Ten plate lugs and two poles in a battery cell must become one conductor for 100 A, joined for good. From the cell's centre, the lugs are 5 mm thick in y and span x = -14 to -36 mm, at 21 mm pitch from y = -94.5 to +94.5 mm. The poles are 28 mm round, at x = -55, y = ±55 mm. The conductor of the other polarity begins at x = +14 mm, and at least 25 mm must separate the two. The container's inner faces are at x = -96 and y = ±107 mm. Separators end 28 mm below the lug tops and need 10 mm of free height to rise. Screws on the poles are tightened to 20 Nm. The site may not handle lead, so the first build is dry; its dies cast 6 mm walls at most. Quantity: 48,000 a year.

I choose lead-antimony alloy for the strap: it can be burned to lugs and poles of the same alloy, and it lasts in the cell's acid. A works that may handle lead mills it from bar, as its slots and holes have straight walls. Only for the first build, which stays dry, do we mill the same shape from zinc bar: lead is barred at our site, and at 16 mm the strap is far thicker than the 6 mm our dies can cast.

The block is 206 × 65 mm. Its inner edge lies at x = -14 mm, 28 mm from the other conductor. With its top level with the lugs, the separators keep 12 mm to rise.

Ten slots, 5.4 mm wide, open through the inner edge like a comb. Two holes of 28.25 mm take the poles. The small gaps are there for molten metal to fill when the joints are burned.

Behind the slots, 40.3 × 16 = 645 mm² stays solid between the pole holes. Even the full 100 A gives only 0.16 A/mm² there.

The seams suit lead burning, which zinc does not take. In zinc the strap proves fit; it does not make a sound joint for current or for the 20 Nm. Zinc also dissolves in the cell's sulphuric acid and gives off hydrogen, which can explode, so no cell with a zinc strap, grid or pole may be filled. For the working cell I therefore ask the designers of the other polarity's conductor, the plate grids and the poles for lead-antimony alloy too, with lugs and poles of the sizes above. The lead works burns each polarity together and builds the cells, so no lead comes to our site.

Even if it is burned only 5 mm deep, a pole's seam has π × 28 × 5 = 440 mm². The full 100 A through one pole gives 0.23 A/mm² there, and 20 Nm gives a shear of 20,000 / (14 × 440) = 3.2 N/mm², well under the 15 N/mm² or so at which the alloy shears. Each lug's seam carries only 10 A. The model below shows the strap before burning, with the gaps round the lugs and poles unfilled.

The part in OpenSCAD (millimetres):

```openscad
// Negative strap.

$fn = 96;

POLE_X = 55;
POLE_Y = 55;
POSITIVES = 9;
PLATE_PITCH = 21;
LUG_X = 25;
LUG_W = 22;
NEG_T = 5;
STRAP_L = 206;
STRAP_W = 65;
STRAP_T = 16;
SLOT_PLAY = 0.4;   // round the lugs, as HOLE_PLAY is round the poles; the melt fills both
HOLE_PLAY = 0.25;
STRAP_IN = LUG_X - LUG_W / 2;
POLE_D = 28;
NEGATIVE_YS = [for (k = [0 : POSITIVES]) (k - POSITIVES / 2) * PLATE_PITCH];
side = -1;
ys = NEGATIVE_YS;
lug_t = NEG_T;

slot = lug_t + SLOT_PLAY;
eps = 1;

// round at the blind end, open through the strap's inner edge
module lug_slot() {
    hull() {
        translate([side * (LUG_X + LUG_W / 2), 0])
            circle(d = slot);
        translate([side * (STRAP_IN - eps), 0])
            circle(d = slot);
    }
}

// a solid comb, cut from lead-antimony bar; for the dry first build from zinc bar, as dies cast walls to 6 only
module strap() {
    linear_extrude(height = STRAP_T)
        difference() {
            translate([side * (STRAP_IN + STRAP_W / 2), 0])
                square([STRAP_W, STRAP_L], center = true);
            for (y = ys)
                translate([0, y])
                    lug_slot();
            for (y = [-POLE_Y, POLE_Y])
                translate([side * POLE_X, y])
                    circle(d = POLE_D + HOLE_PLAY);
        }
}

strap();
```
